A desk-top walking robot of about 820 g stands on two of these, and 10,000 are needed a year. Take the floor as z = 0 and the origin under the leg's middle, with y to the rear: a leg frame 38 mm wide (x) and 25 mm long (y) stands with its underside at z = 3, and has captive M2 nuts at (±8, ±8), their near faces 1.4 mm above that underside. The other foot's middle is 65 mm away in x, and the two must not touch. The robot's weight can lie about 25 mm ahead of the origin and 27 mm behind it, all of it on one foot for a moment; it slides on desks and is dropped by pupils.

The sole has to reach past the weight at both ends and leave the floor side smooth. I mould it in ABS as a shallow tray, 59.6 × 98.8 mm, which leaves 5.4 mm between the feet. After the rounded lower edge, flat contact runs about 66 mm ahead and 30 mm behind, so the heel has only some 3 mm in hand.

The floor is 3 mm thick, as the leg frame's height asks. A 2.4 mm rim, 8.3 mm high overall, stiffens it for little plastic. Rim and bosses have 1° of draft, so that the tray comes out of a two-part mould with no slides. The two front bosses stand at x = ±27.2, 0.2 mm further in than the rear ones. In line with those, they would stand 0.1 mm out of the rim's rounded corners at their foot, and since they narrow upward, that would make a slight undercut in the outer half of the mould. Where they are, they stay 0.1 mm inside the rim's outer face.

Four M2 × 5 screws enter from below. Their heads, 1.3 mm high, sit in seats 1.4 mm deep and stay off the desk; 1.6 mm of floor remains under each. Fourteen further M2 holes, four strap slots of 6.6 × 2.8 mm and four bosses along the rim complete it.

The model, in CadQuery:

```python
"""Foot."""

import cadquery as cq

GRID, M2_HOLE, M2_HEAD_SEAT = 8, 2.2, 3.9
FRAME_T = 3
FOOT_HALF, FOOT_TOE, FOOT_HEEL, FOOT_H, FOOT_RIM, FOOT_SEAT = 29.8, -67.3, 31.5, 8.3, 2.4, 1.4
FOOT_SCREWS = [(x, y) for x in (-GRID, GRID) for y in (-GRID, GRID)]  # from below


def foot_outline(inset=0):
    x = FOOT_HALF - inset
    right = [(x, FOOT_TOE + inset), (x, 13 - inset * 0.25), (20.5 - inset * 0.6, FOOT_HEEL - inset)]
    points = right + [(-px, py) for px, py in reversed(right)]
    return (
        cq.Sketch()
        .polygon(points + points[:1])
        .vertices(">>Y[1]").fillet(8 - inset).reset()
        .vertices("<Y").fillet(12 - inset).reset()
        .vertices(">Y").fillet(5 - inset).reset()
    )


both = lambda *points: [(s * x, y) for x, y in points for s in (-1, 1)]
bosses = both((27.2, -57.3), (27.4, 1))  # the front ones stand further in, to stay inside the rounded corners
holes = both((8, -58.2), (14, -42.7), (2.3, -42.7), (14, -31), (2.3, -31), (5.8, -24), (16.5, 24)) + FOOT_SCREWS

top = cq.Workplane("XY", origin=(0, 0, FOOT_H))
floor = cq.Workplane("XY", origin=(0, 0, FRAME_T))
bottom = cq.Workplane("XY")

foot = top.placeSketch(foot_outline()).extrude(-FOOT_H, taper=1)
foot = foot.faces("<Z").edges().fillet(1.2)
foot = foot.cut(top.placeSketch(foot_outline(FOOT_RIM)).extrude(FRAME_T - FOOT_H, taper=1))
foot = foot.edges(
    cq.selectors.BoxSelector((-40, -80, FRAME_T - 0.1), (40, 40, FRAME_T + 0.1))
).fillet(0.8)

foot = foot.union(floor.pushPoints(bosses).circle(4.4 / 2).extrude(FOOT_H - FRAME_T, taper=1))
foot = foot.cut(floor.pushPoints(bosses).circle(2 / 2).extrude(FOOT_H - FRAME_T))
foot = foot.cut(bottom.pushPoints(holes).circle(M2_HOLE / 2).extrude(FRAME_T))
foot = foot.cut(bottom.pushPoints(FOOT_SCREWS).circle(M2_HEAD_SEAT / 2).extrude(FOOT_SEAT))
# strap slots
foot = foot.cut(bottom.pushPoints(both((22.3, -46.5), (22.3, 10.7))).rect(6.6, 2.8).extrude(FRAME_T))

result = foot
```
